The lower cover of a fogging head stands on a robot's 172 mm mast, clamped under a metal flange of 82 mm radius, and widens to a light ring 370 mm across, 173 mm above the mast's top. From the mast's axis, angles from the front: M5 screws at radius 75 (60°, 180°, 300°); lamp holders with M3 screws at 69 and 6.8 mm pegs at 59 (0°, 120°, 240°); an 80 mm fan with a 76 mm bore and M4 screws on a 71.5 mm square; cables in an 11 mm bundle at (−50, −29), front toward −y. A 2 mm plastic gutter, glued inside the cone from 76 to 130 mm up, catches drips. Two 12 mm drain couplings leave through gutter and cover at 155°: the gutter's 82 mm up, and the fog tank's 107 mm up. Lowered, its first 48 mm sink through a 180 mm bore. UV-C tubes shine from below, peroxide may drip inside, and 300 are made a year.

It is a deep, round, open shape that carries little load, since the flange takes the head's weight. I thermoform it upside down in ASA and coat it with white barrier paint against the tubes' light. Forming stretches the sheet to about 1.8 times its area, so the 3 mm wall takes a 6 mm sheet, blown up before it meets the tool to keep the wall even.

- The foot starts at the mast's 86 mm radius and tapers to 89 mm over 62 mm. The taper releases it from the tool, and the foot still passes the 180 mm bore.
- Above that a cone rises at about 40°, so drips run down inward to the gutter, which keeps them from the fan's bore. Large radii of 35 and 38 mm keep the wall from thinning at the corners.
- The rim ends at 370 mm, flush with the light ring.
- The floor is flat, so that the flange clamps it evenly. The flat ends at 81.2 mm radius, where the inside corner's 2 mm round begins, and a square lower edge on the 82 mm flange would ride 0.15 mm up it. So I ask the flange's designer for a 1 mm chamfer on that edge: the flange then bears out to 81 mm, all of it on the flat. The floor's holes for fan, screws, pegs and cables are routed and drilled.
- The two drain holes are 12.2 mm and square to the cone, so gaskets seal flat.

The part in CadQuery (millimetres):

```python
"""Head bowl."""

import math
import cadquery as cq

WALL = 3  # covers
TOOL_DRAFT = 3
NECK_R = 86
CHANNEL_AZ = (0, 120, 240)
NECK_LAMP_R = 69
PORT_R = 75
HEAD_R = 185
SLEEVE_R = 89
SLEEVE_H = 62
CONE_H = 140
BOWL_H = 173
BOWL_ROUNDS = (5, 35, 38)
HOLDER_LEAD = 10
CLEAR = {2.9: 3.2, 3: 3.4, 3.5: 3.8, 4: 4.5, 5: 5.5, 6: 6.6, 8: 8.5, 10: 10.5}
PEG_HOLE = 7
CHAIN_AT = (-50, -29)
HEAD_FAN = (80, 25, 71.5, 76)
MAST_LOOM_D = 12
DRAIN_AZ = 155
DRAIN_ZS = (82, 107)
DRAIN_HOLE = 12.2
SIDES = (-1, 1)


def sin(degrees):
    return math.sin(math.radians(degrees))


def cos(degrees):
    return math.cos(math.radians(degrees))


def tan(degrees):
    return math.tan(math.radians(degrees))


def polar(r, azimuth):
    return r * sin(azimuth), -r * cos(azimuth)


def square(pitch_x, pitch_y=None):
    return [(x * pitch_x / 2, y * (pitch_y or pitch_x) / 2) for y in SIDES for x in SIDES]


def outline(corners):
    """A polygon on the xy plane; a corner's third number is its radius."""
    points = [c[:2] for c in corners]
    sketch = cq.Sketch().polygon([*points, points[0]])
    for corner in corners:
        if len(corner) > 2:
            nearest = cq.selectors.NearestToPointSelector((*corner[:2], 0))
            sketch = sketch.reset().vertices(nearest).fillet(corner[2])
    return sketch.reset()


def inset(corners, wall):
    """The open line of corners, moved to its left by wall; radii follow."""
    points = [cq.Vector(*c[:2]) for c in corners]
    ways = [(b - a).normalized() for a, b in zip(points, points[1:])]
    lefts = [cq.Vector(-w.y, w.x) for w in ways]
    moved = []
    for corner, point, a, b in zip(corners, points, lefts[:1] + lefts, lefts + lefts[-1:]):
        p = point + (a + b) * (wall / (1 + a.dot(b)))
        moved.append((p.x, p.y, *[r - math.copysign(1, a.cross(b).z) * wall for r in corner[2:]]))
    return moved


def spun(corners):
    """The solid of an outline of (radius, height), turned about z."""
    return cq.Workplane("XZ").placeSketch(outline(corners)).revolve(360, (0, 0, 0), (0, 1, 0))


CONE_R = HEAD_R - (BOWL_H - CONE_H) * tan(TOOL_DRAFT)
CONE_SLOPE = math.degrees(math.atan2(CONE_H - SLEEVE_H, CONE_R - SLEEVE_R))


def cone_radius(z):
    """Of the bowl's cone at a height above the mast's top, outside."""
    return SLEEVE_R + (z - SLEEVE_H) / tan(CONE_SLOPE)


DRAINS = [
    cq.Plane(
        origin=(*polar(cone_radius(z), DRAIN_AZ), z),
        xDir=(cos(DRAIN_AZ), sin(DRAIN_AZ), 0),
        normal=(*polar(sin(CONE_SLOPE), DRAIN_AZ), -cos(CONE_SLOPE)),
    )
    for z in DRAIN_ZS
]  # of gutter and tank; z points out of the bowl


def bowl_body(wall=0.0, past=0.0):
    """The head bowl's outside or, with wall, the room in it; past: how far it runs on over the rim."""
    side = inset([(0, 0), (NECK_R, 0, BOWL_ROUNDS[0]), (SLEEVE_R, SLEEVE_H, BOWL_ROUNDS[1]),
                  (CONE_R, CONE_H, BOWL_ROUNDS[2]), (HEAD_R + past * tan(TOOL_DRAFT), BOWL_H + past)], wall)
    return spun([*side, (0, side[-1][1])])


PORTS = [polar(PORT_R, az + 60) for az in CHANNEL_AZ]
NECK_LAMPS = [polar(NECK_LAMP_R, az) for az in CHANNEL_AZ]
NECK_LEADS = [polar(NECK_LAMP_R - HOLDER_LEAD, az) for az in CHANNEL_AZ]

bowl = bowl_body().cut(bowl_body(WALL, 10))
for points, d in (([(0, 0)], HEAD_FAN[3]), (PORTS + square(HEAD_FAN[2]), CLEAR[5]), (NECK_LAMPS, CLEAR[3]), (NECK_LEADS, PEG_HOLE), ([CHAIN_AT], MAST_LOOM_D)):
    bowl = bowl.cut(cq.Workplane("XY").pushPoints(points).circle(d / 2).extrude(2 * WALL))
for drain in DRAINS:
    bowl = bowl.cut(cq.Workplane(drain).circle(DRAIN_HOLE / 2).extrude(-2 * WALL))

result = bowl
```
